In a small slip clutch, disc springs of 7.2 mm bore push on one side of this plate with 149 N, and the other side presses a friction ring, 12.2 to 14.7 mm in diameter, against a fixed cap. The plate must turn with a 7 mm steel post, which has a flat 3 mm from its centre, yet slide along it as the ring wears. It passes on half of the clutch's 0.7 Nm. The bore around it is 15 mm wide, dry and sealed. We build 200 clutches a year, each with one plate.

The springs push near the post while the friction ring sits at the rim, so the plate works as a small dish and has to be stiff. I make it 1.5 mm thick in 316 stainless, which also gives the dry ring a face that does not rust.

Its bore is broached to a D, 7.04 mm with the flat at 3.02, so it slides on the post without turning. Half the slip torque, 0.35 Nm, acts at the end of the flat, 1.8 mm from its middle, with about 195 N. The outside is 14.8 mm, which keeps 0.1 mm clear of the bore all round. The edges are broken by 0.2 mm, so the flat face reaches 14.4 mm and covers all but the rim of the friction ring. The blank is simply turned from bar.

The model, in OpenSCAD:

```openscad
// Swing pressure plate.

$fn = 96;

SLIP = 0.04;  // added to the post's diameter for the bore
PRESSURE_PLATE_T = 1.5;
TRUNNION_ROOM = 15;
SPRING_POST_D = 7;
TRUNNION_FLANGE_D = TRUNNION_ROOM - 0.2;
edge = 0.2;
eps = 0.01;

// A circle with a flat, that far from its centre on +x.
module dee(d, flat) {
    intersection() {
        circle(d = d);
        translate([flat - d, -d / 2 - eps])
            square([d, d + 2 * eps]);
    }
}

// The bore for a shaft with a flat 0.5 deep.
module d_bore(d) {
    dee(d + SLIP, (d + SLIP) / 2 - 0.5);
}

// A disc with both rims chamfered.
module plate(d, t, edge) {
    r = d / 2;
    rotate_extrude()
        polygon([
            [0, 0], [r - edge, 0], [r, edge],
            [r, t - edge], [r - edge, t], [0, t]
        ]);
}

difference() {
    plate(TRUNNION_FLANGE_D, PRESSURE_PLATE_T, edge);
    translate([0, 0, -eps])
        linear_extrude(height = PRESSURE_PLATE_T + 2 * eps)
            d_bore(SPRING_POST_D);
}
```
